Wind must not reach the arc in a portable fibre welder, yet the fibre has to enter through the side of its hinged cover. Each side has a port, formed half by the cover and half by the deck. One of these parts is fixed to each half, so there are four in a tool and 12,000 a year.

- Port: 6 mm wide and 5.6 mm high with the cover shut
- Ledge on the deck: about 5 mm wide and 4 mm deep along the fibre
- What passes, at mid height: anything from a 0.25 mm fibre to a 3 mm cord
- The fibre slides up to 4 mm lengthwise while the cover is shut, and a 2 N pull test must not be upset
- A light magnet is all that holds the cover down

Soft foam can close round both a hair-thin fibre and a 3 mm cord, and it gives way lightly enough for a magnet to keep the cover shut.

Each piece is 4 mm thick. Two of them fill 8 mm of foam into a 5.6 mm port, so they meet with a 30% squeeze and close round a thin fibre. A 3 mm cord at mid height leaves 1.3 mm of room above and below it, which the foam can still take up.

The 5.6 mm width leaves 0.2 mm at each side of the port, so the cover comes down without catching the foam. The 4 mm depth matches the ledge and keeps the rubbing length short, though the drag on a cord during the pull test needs measuring.

The outline is a plain rectangle with 0.5 mm corners, cut from sheet with a steel-rule die.

The part in FreeCAD (millimetres):

```python
"""Fibre seal. Two of them shut each fibre port against the wind, round a fibre or a 3 mm cord."""

import FreeCAD as App
import Part
from FreeCAD import Vector

SEAL = (5.6, 4, 0.5)
SEAL_T = 4

long, high, r = SEAL

block = Part.makeBox(long, high, SEAL_T, Vector(-long / 2, -high / 2, 0))
upright = [e for e in block.Edges if abs(e.tangentAt(e.FirstParameter).z) > 0.99]
result = block.makeFillet(r, upright)

Part.show(result)
```
